Two people lift a tracked robot, and the one at the rear needs a hold on its top deck that takes 310 N straight up. The deck is a 6 mm aluminium plate with two 5.5 mm holes, 150 mm apart across the robot, reachable from below; antenna bases stand 87 mm to either side of the centre line and must stay clear. A gloved hand needs at least 45 mm under the grip and 100 mm across, in rain and mud, and 20 are needed a year.

Bent rod does this in one piece: two legs and a grip, with no weld to crack or rust. I use 10 mm stainless 304, which needs no coating that gloves and grit would wear off.

With 310 N in the middle of a 150 mm span, taken as freely supported, the moment is 310 × 150 / 4 = 11,625 N mm. On a section modulus of 98 mm³ that gives 118 MPa, under 60 % of the steel's yield.

The grip's centre line stands 55 mm above the deck, which leaves 50 mm under it, and 140 mm between the legs. The bends have a 15 mm radius on the centre line. The legs' outer sides are 80 mm from the middle, 7 mm clear of the antennas.

Each foot is drilled and tapped M5, 10 mm deep, and pulled down by a screw from below, so the deck carries no flange or head. Each screw takes 155 N.

The part in CadQuery (millimetres):

```python
"""Handle."""

import cadquery as cq

PITCH = {2.5: 0.45, 3: 0.5, 4: 0.7, 5: 0.8, 6: 1, 12: 1.75, 25: 1.5}  # ISO 261, coarse; EN 60423
HANDLE_SPAN, HANDLE_H, HANDLE_D, HANDLE_BEND = 150, 55, 10, 15
HANDLE_FEET = [(0, s * HANDLE_SPAN / 2) for s in (-1, 1)]


def drill(body, points, d, depth):
    return body.cut(cq.Workplane("XY").pushPoints(points).circle(d / 2).extrude(depth))


def tap(body, points, d, depth, blind=True):
    body = drill(body, points, d, depth)
    if blind:
        body = drill(body, points, d - PITCH[d], depth + 2 * PITCH[d])
    return body


path = (
    cq.Workplane("YZ")
    .moveTo(-HANDLE_SPAN / 2, 0)
    .lineTo(-HANDLE_SPAN / 2, HANDLE_H - HANDLE_BEND)
    .tangentArcPoint((-HANDLE_SPAN / 2 + HANDLE_BEND, HANDLE_H), relative=False)
    .lineTo(HANDLE_SPAN / 2 - HANDLE_BEND, HANDLE_H)
    .tangentArcPoint((HANDLE_SPAN / 2, HANDLE_H - HANDLE_BEND), relative=False)
    .lineTo(HANDLE_SPAN / 2, 0)
)

part = cq.Workplane("XY", origin=(0, -HANDLE_SPAN / 2, 0)).circle(HANDLE_D / 2).sweep(path)
part = tap(part, HANDLE_FEET, 5, 10)

result = part
```
